A work trolley stands on four swivel castors, and one of these parts joins each castor's mounting plate to the frame.

- Above: the underside of a frame rail of 40 mm square steel tube, with a 2 mm wall and edges rounded to 4 mm. A second such rail is welded against its inner side, right above the part, with its underside at the same height.
- Below: a steel plate, 104 × 88 mm, whose upper face is 174 mm under the rail. Four M8 bolt heads stand on it, on an 80 × 60 mm pattern, and need a spanner.
- The part is centred on both, and joined to them for good.
- Load: 2 kN downward, when an uneven floor leaves two castors to carry everything. The wheel touches the floor up to 38 mm off the part's axis, in any direction.
- Gussets are attached to three sides at the top, so these should be flat.
- Indoor hall; coated with the frame.
- 800 a year.

The length is given, 174 mm from rail to plate; what is left to choose is the section. Flat sides for the gussets and the same width as the rail point to 40 mm square steel tube with a 2 mm wall. It is flush with the rail on both sides, but there the rail's rounded edges leave a groove over the leg's wall, 0.5 mm high at the wall's inner face and 4 mm at its outer. On the outer side the leg's weld must fill it; on the inner side the weld between the two rails does, and is dressed flush before the leg goes on. The leg then takes a plain fillet weld there, against the second rail's underside, and on the other two sides.

The offset wheel bends the leg more than the weight presses it: 2 kN × 38 mm = 76 N m. On a section modulus of about 3,470 mm³ that is 22 MPa when the wheel stands off square to a side. Toward a corner the modulus is only about 2,600 mm³ and the stress 29 MPa, and the direct load adds about 7. S235 is far from its limit, and a thinner wall would be harder to weld cleanly.

A 40 mm tube also leaves about 12 mm between its side and the bolt heads on the 80 mm pitch, enough for a spanner.

Two square saw cuts make the piece. There are no holes.

The part in FreeCAD (millimetres):

```python
"""Leg. It is drawn lying along x, with the origin at its middle; on the trolley it stands upright."""

import FreeCAD as App
import Part
from FreeCAD import Vector

STROKE = 60
SLEW_BEARING = (90, 210, 25, 147.5, 12, 112, 187, 8, 8.6)
TABLE_Z = 177
TABLE_T = 20
RING_Z = TABLE_Z + TABLE_T + SLEW_BEARING[2]
RING_T = 12.5
SKIRT_T = 1.5
DECK_T = 20
DECK_Z = RING_Z + RING_T + SKIRT_T
PAD_T = 4
DECK_TOP = DECK_Z + DECK_T + PAD_T + STROKE
TUBE = 40
TUBE_WALL = 2
FRAME_Z = DECK_TOP
HANG = 12
ROLLER_H = 128
FOOT_PLATE = (104, 88, 6)
LEG_Z = HANG + ROLLER_H + FOOT_PLATE[2]
size = TUBE
length = FRAME_Z - LEG_Z


def rounded_bar(width, radius):
    bar = Part.makeBox(length, width, width, Vector(-length / 2, -width / 2, -width / 2))
    return bar.makeFillet(radius, [e for e in bar.Edges if e.BoundBox.XLength > length / 2])


tube = rounded_bar(size, 2 * TUBE_WALL).cut(rounded_bar(size - 2 * TUBE_WALL, TUBE_WALL))

result = tube
Part.show(result)
```
